Please design the upright between the floor plate and the mounting plate of a welding robot's pedestal. Take the centre of the floor plate's upper face as datum. The mounting plate's underside is 564 mm above it, and that plate is 370 mm square. Four M16 threads go right through it at the corners of a 300 mm square, and the drill must come out freely below.

Floor anchors stand 225 mm from the centre lines and need room for a socket, so stay within a 340 mm square. When the arm starts hard, the foot of the upright sees 2 kN m of tilting and 0.8 kN m of twist. The top may lean no more than 0.1 mrad under the tilting load, because the robot magnifies it. Indoor workshop. We need 1,200 a year.

The limit is lean, so I want a wide closed section. I use S235 square tube, 280 mm across with a 6 mm wall, sawn to 564 mm.

Its second moment is about 8.1 × 10⁷ mm⁴. The lean is 2 × 10⁶ × 564 / (210,000 × 8.1 × 10⁷) = 0.066 mrad, inside the limit. Stress is only about 3.5 MPa. A closed tube also takes the twist without bracing.

The 280 mm width puts the walls 10 mm inside the M16 centre lines. The mounting plate is therefore held close to its screws and hardly bends, while the threads come out beside the tube's rounded corners. It also leaves 45 mm of plate all round for joining, and keeps well clear of the anchors.

Ready-made tube needs no forming and no long seams in our shop. But 280 mm lies between the standard European sizes of 260 and 300 mm, so it must be ordered from a mill: about 680 m, or 34 t, a year. If none will roll it, 260 × 6 mm tube would lean 0.084 mrad, still inside the limit. The only other cut is a 10 mm vent hole through one wall, 510 mm up.

The model, in CadQuery:

```python
"""Pedestal column."""

import cadquery as cq

PEDESTAL_HEIGHT = 600

FOOT_PLATE = 16
TOP_PLATE = 20
COLUMN, COLUMN_WALL, COLUMN_CORNER = 280, 6, 12
COLUMN_LENGTH = PEDESTAL_HEIGHT - FOOT_PLATE - TOP_PLATE
COLUMN_VENT = (116, -COLUMN / 2, 510)

column = (
    cq.Workplane("XY")
    .rect(COLUMN, COLUMN)
    .extrude(COLUMN_LENGTH)
    .edges("|Z")
    .fillet(COLUMN_CORNER)
    .faces("|Z")
    .shell(-COLUMN_WALL)
)

vent = cq.Workplane("XZ", origin=COLUMN_VENT).circle(10 / 2).extrude(-(COLUMN_WALL + 1))

result = column.cut(vent)
```
